This part carries about 7 kg of switchgear in a charging pedestal. It is fitted out on the bench, then goes in through a door opening 596 mm wide.

All positions are from the middle of its mounting points, x across and z up, in mm. Two bars behind it have M6 threads at x ±230, z ±440. On its face go:
- four device rails, screwed at x ±175, z 180, 20, −140 and −300 (M4)
- two wiring ducts, at x ±210, z ±245 (M4)
- pillars for a touch guard, at x ±182, z −370 and 310 (M4)
- pillars for a circuit board, at x ±74, z 326 and 414 (M3)

A 27 mm feed cable needs tying at x 0, z −480, and wire looms up to 14 mm at x ±160, z 370 and 470. The earth terminals stand on the lowest rail, and the other rails must be earthed from it through your part. 150 a year.

Once this plate is in, nobody can reach behind it without taking off the pedestal's rear cover, so every screw on its face needs a thread in the plate itself. That sets the thickness. In 4 mm steel an M4 has nearly six turns and an M3 has eight, with no nuts or inserts. The load is small: 7 kg of gear and 16 kg of plate on four M6 screws.

The plate is 500 × 1000 mm, so it passes the 596 mm opening with its ducts on. Four 6.6 mm holes at ±230 and ±440 mm meet the bars. There are sixteen M4 threads and four M3.

Cables are tied to the plate itself. Each tie passes through a pair of 4 × 10 mm slots, and the bridge between them holds it: one pair for the feed and four for the looms.

I laser cut it from S235, tap it and zinc plate it. Paint would insulate the rails, but zinc keeps them in contact with earth.

The model, in build123d:

```python
"""Charger plate."""

from build123d import *

CLEAR = {3: 3.4, 4: 4.5, 5: 5.5, 6: 6.6, 8: 9, 10: 11, 12: 14, 16: 18, 20: 22}  # clearance holes
TIE_PITCH = 12
TIE_SLOT = (4, 10, 1)
DIN_SCREW_X = (-175, 175)
PLATE_T = 4
GEAR_PLATE_W = 500
GEAR_PLATE_H = 1000
GEAR_SCREW_X, BEARER_Z, CHARGER_RAIL_Z = 230, 440, (180, 20, -140, -300)
DUCT_X = 210
DUCT_SCREW_Z = 245
LOOM_TIE_X, DOOR_LOOM_Z, FEED_TIE_Z = 160, 470, -480  # ties on the pedestal's plate
CONTROLLER_Z = 370
CONTROLLER_SCREWS = [(x, y) for y in (-44, 44) for x in (-74, 74)]
GEAR_GUARD_POSTS = [(x, z) for z in (-370, 310) for x in (-182, 182)]


def oblongs(plane, spots, width, height, radius=0):
    with BuildSketch(plane) as outline:
        with Locations(*spots):
            RectangleRounded(width, height, radius) if radius else Rectangle(width, height)
    return outline.sketch


def oblong(plane, width, height, radius=0, at=(0, 0)):
    return oblongs(plane, [at], width, height, radius)


def discs(plane, spots, d):
    with BuildSketch(plane) as outline:
        with Locations(*spots):
            Circle(d / 2)
    return outline.sketch


def pocket(outline, depth):
    """Cuts the outline into the piece that is being built, against its plane's normal."""
    extrude(outline, -depth, mode=Mode.SUBTRACT)


def drill(plane, spots, d, depth):
    pocket(discs(plane, spots, d), depth)


def front(y=0):
    """The plane at y that looks to -y; its axes are x and z."""
    return Plane.XZ.offset(-y)


QUARTERS = [(i, j) for j in (-1, 1) for i in (-1, 1)]
GEAR_SCREWS = [(s * GEAR_SCREW_X, k * BEARER_Z) for k in (-1, 1) for s in (-1, 1)]
DUCT_SCREWS = [(s * DUCT_X, k * DUCT_SCREW_Z) for k in (-1, 1) for s in (-1, 1)]

with BuildPart() as plate:
    extrude(oblong(front(), GEAR_PLATE_W, GEAR_PLATE_H, 5), -PLATE_T)
    drill(front(), GEAR_SCREWS, CLEAR[6], PLATE_T)
    drill(front(), [(x, z) for z in CHARGER_RAIL_Z for x in DIN_SCREW_X] + DUCT_SCREWS + GEAR_GUARD_POSTS, 4, PLATE_T)  # M4
    drill(front(), [(x, CONTROLLER_Z + z) for x, z in CONTROLLER_SCREWS], 3, PLATE_T)  # M3
    pocket(oblongs(front(), [(s * TIE_PITCH, FEED_TIE_Z) for s in (-1, 1)], *TIE_SLOT), PLATE_T)  # bridges for cable ties
    for z in (CONTROLLER_Z, DOOR_LOOM_Z):
        pocket(oblongs(Plane.ZX.offset(PLATE_T), [(z + j * TIE_PITCH / 2, i * LOOM_TIE_X) for i, j in QUARTERS], *TIE_SLOT), PLATE_T)

result = plate.part
```
